Two uprights support the rider's back pad on a cargo tricycle. Each stands between a 22 mm crossbar and the 38 mm top tube of a hoop; the gap between the two tubes is 242 mm. Two M6 screws fasten the pad to each upright, 58 mm above and below the middle of the gap.

The rider can push the pad rearward with 500 N, half of it on each upright. Rain gets behind the pad. A year's production takes 6,000.

The pad needs a flat seat and two holes, and the gap is short, so flat S235 bar does the job. It is sawn to 242 mm and welded to both tubes.

Each screw position passes on 125 N, 63 mm from the nearer end: 7,900 N·mm. A 40 x 3 mm bar with a 6.6 mm hole has 33.4 x 3²/6 = 50 mm³ left, so the stress is about 157 MPa, against 235. That takes the ends as free to turn; the welds stiffen them in practice.

The 40 mm width also gives the pad's board a broad seat. The holes have 0.6 mm of clearance for the screws, and a jig keeps their 116 mm pitch. Black powder coat covers the bar together with the hoop.

The model, in OpenSCAD:

```openscad
// Back strap.

$fn = 96;

STRIP_T = 3;
RAIL_D = 38;
STAY_D = 22;
HOOP_H = 642;
CROSSBAR_H = 370;
STRAP_W = 40;
SCREW_PITCH = 116;
BACK_LOW = CROSSBAR_H + STAY_D / 2;
BACK_HIGH = HOOP_H - RAIL_D / 2;
M6_HOLE = 6.6;
SIDES = [-1, 1];
length = BACK_HIGH - BACK_LOW;
eps = 0.01;

difference() {
    cube([STRAP_W, STRIP_T, length], center = true);
    for (s = SIDES)
        translate([0, 0, s * SCREW_PITCH / 2])
            rotate([90, 0, 0])
                cylinder(d = M6_HOLE, h = STRIP_T + 2 * eps, center = true);
}
```
